A rover's computer and small electronics, about 1.3 kg in all, are to be wired on the bench and lifted in and out of the sensor box as one unit, in ten rovers a year. The box offers M4 standoffs at x ±112, y 0 and ±175 from the tray's middle, 14 mm above its floor, and free room of 320 mm across and 200 mm to the front and rear. The tray takes a computer of 200 × 140 mm (M4 on 160 × 100), with 55 mm free behind it for plugs, a router and a lidar interface (84 mm long, two M4 60 mm apart), a radio receiver (44 mm, two M4 28 mm apart), and boards of 110 × 80 and 70 × 50 mm with M3 fixings 4 mm from their edges; shocks reach 3 g.

All units sit on one sheet that six screws release, so the wiring is done outside the box. The units have threads in their undersides and are screwed on from below before the tray goes in.

The computer goes to the front with its sockets facing rearward. The boards start 55 mm behind it, and the router and the interface take the rear. That fills 384 × 256 mm.

The load is small, about 38 N at 3 g, but a flat 2 mm sheet of that size would flex and shake the plugs. Two flanges, bent up to 14 mm along the long edges, stiffen it and leave the underside flat for the standoffs. 5052-H32 bends without cracking at a 2 mm radius. The 4.5 mm holes pass the M4 screws, and eight of 4.2 mm take press-in standoffs for the boards.

CAD program (CadQuery, mm):

```python
"""Equipment tray."""

import cadquery as cq

CLEAR = {2: 2.4, 3: 3.4, 4: 4.5, 5: 5.5, 6: 6.6, 8: 9, 10: 11}
STANDOFF_D = {3: 4.2, 4: 7.1}
SHEET_T = 2
BEND_R = 2
BOARD_EDGE = 4
POWER_BOARD = (110, 80)
TRIGGER_BOARD = (70, 50)
RACK = (384, 256, 14)
RACK_FEET = [(sx * 112, y) for sx in (-1, 1) for y in (-175, 0, 175)]
DEVICES = {  # size, place on the tray, screw places from its middle
    "computer": ((200, 140, 42), (0, -118), [(sx * 80, sy * 50) for sx in (-1, 1) for sy in (-1, 1)]),
    "router": ((84, 64, 26), (55, 140), [(-30, 0), (30, 0)]),
    "interface": ((84, 56, 30), (-55, 145), [(-30, 0), (30, 0)]),
    "receiver": ((44, 22, 16), (78, 85), [(-14, 0), (14, 0)])}
POWER_BOARD_AT, TRIGGER_BOARD_AT = (-45, 50), (62, 32)  # 55 clear of the computer's sockets


def shifted(points, by):
    return [(x + by[0], y + by[1]) for x, y in points]


def corners(size, inset):
    return [(sx * (size[0] / 2 - inset), sy * (size[1] / 2 - inset)) for sx in (-1, 1) for sy in (-1, 1)]


def holes(points, z, d, depth):
    """Holes that start at the level z and go down, or up if depth is negative."""
    return cq.Workplane("XY", origin=(0, 0, z)).pushPoints(points).circle(d / 2).extrude(-depth)


def channel_section(width, height):
    """A sheet bent to a U, across x, with its underside on z = 0."""
    w, r = width / 2, BEND_R + SHEET_T
    return (
        cq.Workplane("XZ")
        .moveTo(-w, height)
        .lineTo(-w, r)
        .tangentArcPoint((r, -r))
        .lineTo(w - r, 0)
        .tangentArcPoint((r, r))
        .lineTo(w, height)
        .lineTo(w - SHEET_T, height)
        .lineTo(w - SHEET_T, r)
        .tangentArcPoint((-BEND_R, -BEND_R))
        .lineTo(-w + r, SHEET_T)
        .tangentArcPoint((-BEND_R, BEND_R))
        .lineTo(-w + SHEET_T, height)
        .close()
    )


BOARD_FEET = shifted(corners(POWER_BOARD, BOARD_EDGE), POWER_BOARD_AT) + shifted(corners(TRIGGER_BOARD, BOARD_EDGE), TRIGGER_BOARD_AT)
DEVICE_SCREWS = [p for _, at, screws in DEVICES.values() for p in shifted(screws, at)]
RACK_HOLES = [(RACK_FEET + DEVICE_SCREWS, CLEAR[4]), (BOARD_FEET, STANDOFF_D[3])]

tray = channel_section(*RACK[1:]).extrude(RACK[0] / 2, both=True)
for points, d in RACK_HOLES:
    tray = tray.cut(holes(points, SHEET_T, d, SHEET_T))

result = tray
```
